This is the middle body of a DC servo motor: it carries the magnets' flux and joins the two end castings. Measure from its front face; the rear face is at 224. Both end castings centre on it with 172 mm bores, 4.5 deep, and are 141 to 142 square. Four 6 mm tie rods run through on the diagonals, 79.5 from the axis. Four magnet poles, 121.7 across and 68 degrees wide, sit behind the flats from 12 to 212 and are bonded in, with a 121.4 mm ring, 2 thick, at each end. Bars between them have tongues 24.8 wide reaching 63 from the axis, and pass on 40 N m. A 4 mm dowel enters each end by 7, at x 40, y 63. A plate needs two 2.5 mm rivets on the -x flat, at 83 and 149. Half a pole's flux is 1.9 mWb. Outside limit 142 square; 2,000 a year.

The wall has to be magnetic and the outside square, with room for rods in the corners, so I cast it in ductile iron on a single sand core. The body is 141 square. The bore is 122, leaving 0.15 for resin behind the magnets, and drops to 118 at 214, which gives the rear ring a stop. Corner lobes 22 wide reach 83.5 from the axis, 1 mm past the rods. That leaves 7.9 mm of iron, and 1.9 mWb over 7.9 x 200 mm² is 1.2 T. Keyways 25 wide and 64 deep from the axis are broached through the lobes' mouths, so the bars set the poles' angle and take their torque. Each end is turned to 171.96 over 4.7 mm, a close fit in the 172 bores. The dowel holes are 8 deep.

CAD program (FreeCAD, mm):

```python
"""Yoke, with z rearward from its front face. The stations (..._AT) count from the motor's mounting face, 74 ahead of it."""

import math
import FreeCAD as App
import Part
from FreeCAD import Vector

BODY = 141
FLAT_R = BODY / 2
CORNER_R = 20                           # the front end casting has the same
YOKE_AT = 74
HOUSING_AT = 298
REGISTER_D, REGISTER_L, REGISTER_PLAY = 172, 4.5, 0.04
DIAGONALS = (45, 135, 225, 315)
LEAD_IN = 0.5
DOWEL_D = 4
DOWEL_XY = (40, 63)
DOWEL_DEPTH = 8
YOKE_L = HOUSING_AT - YOKE_AT
YOKE_BORE, YOKE_STEP_D, LOBE_W, LOBE_R = 122, 118, 22, 83.5
KEYWAY_W = 25
KEYWAY_R = 64
MAGNET_AT = 86
TILE_L = 50
TILES = 4
MAGNET_L = TILE_L * TILES
CAGE_T = 2
YOKE_STEP = MAGNET_AT + MAGNET_L + CAGE_T - YOKE_AT
PLATE_AT = 190
PLATE_RIVETS = 66
RIVET_D = 2.5

X = Vector(1, 0, 0)
Z = Vector(0, 0, 1)


def slope(length, angle):
    return length * math.tan(math.radians(angle))


def turned(points):
    """A turned shape, from the (diameter, z) points of half its section."""
    corners = [Vector(d / 2, 0, z) for d, z in points]
    half = Part.Face(Part.makePolygon(corners + corners[:1]))
    return half.revolve(Vector(0, 0, 0), Z, 360)


def drilled(d, depth, mouth, inward):
    """A blind hole from its mouth, with its drill point."""
    hole = Part.makeCylinder(d / 2, depth, mouth, inward)
    point = Part.makeCone(d / 2, 0, slope(d / 2, 31), mouth + inward * depth, inward)
    return hole.fuse(point)


def yoke_lobes(angle):
    """A lobe in each of two opposite corners for a tie rod."""
    r = LOBE_W / 2
    x = LOBE_R - r
    outline = [
        Part.LineSegment(Vector(-x, -r, 0), Vector(x, -r, 0)),
        Part.Arc(Vector(x, -r, 0), Vector(LOBE_R, 0, 0), Vector(x, r, 0)),
        Part.LineSegment(Vector(x, r, 0), Vector(-x, r, 0)),
        Part.Arc(Vector(-x, r, 0), Vector(-LOBE_R, 0, 0), Vector(-x, -r, 0)),
    ]
    slot = Part.Face(Part.Wire([c.toShape() for c in outline])).extrude(Z * YOKE_L)
    return slot.rotated(Vector(0, 0, 0), Z, angle)


def yoke_spigot(z, way):
    """The register on an end face at z; way points into the yoke."""
    d = REGISTER_D - REGISTER_PLAY
    return [(d - 2 * LEAD_IN, z), (d, z + way * LEAD_IN), (d, z + way * (REGISTER_L + 0.2)), (192, z + way * (REGISTER_L + 0.2))]


YOKE_SEAT = [(YOKE_BORE + 2, 0), (YOKE_BORE, 1), (YOKE_BORE, YOKE_STEP), (YOKE_STEP_D, YOKE_STEP), (YOKE_STEP_D, YOKE_L)]
RIVET_SPOTS = [PLATE_AT + way * PLATE_RIVETS / 2 for way in (-1, 1)]
RIVET_DEPTH = 5

yoke = Part.makeBox(BODY, BODY, YOKE_L, Vector(-FLAT_R, -FLAT_R, 0))
yoke = yoke.makeFillet(CORNER_R, [e for e in yoke.Edges if e.BoundBox.ZLength > YOKE_L / 2])
for angle in DIAGONALS[:2]:
    yoke = yoke.cut(yoke_lobes(angle))
yoke = yoke.cut(turned([(0, 0), *YOKE_SEAT, (0, YOKE_L)]))
for z, way in ((0, 1), (YOKE_L, -1)):
    spigot = yoke_spigot(z, way)
    yoke = yoke.cut(turned([*spigot, (spigot[-1][0], z)]))
for angle in DIAGONALS[:2]:
    keyway = Part.makeBox(2 * KEYWAY_R, KEYWAY_W, YOKE_L, Vector(-KEYWAY_R, -KEYWAY_W / 2, 0))
    yoke = yoke.cut(keyway.rotated(Vector(0, 0, 0), Z, angle))
for z, way in ((0, 1), (YOKE_L, -1)):
    yoke = yoke.cut(drilled(DOWEL_D, DOWEL_DEPTH, Vector(*DOWEL_XY, z), Z * way))
for z in RIVET_SPOTS:
    yoke = yoke.cut(drilled(RIVET_D, RIVET_DEPTH, Vector(-FLAT_R, 0, z - YOKE_AT), X))

result = yoke.removeSplitter()
Part.show(result)
```
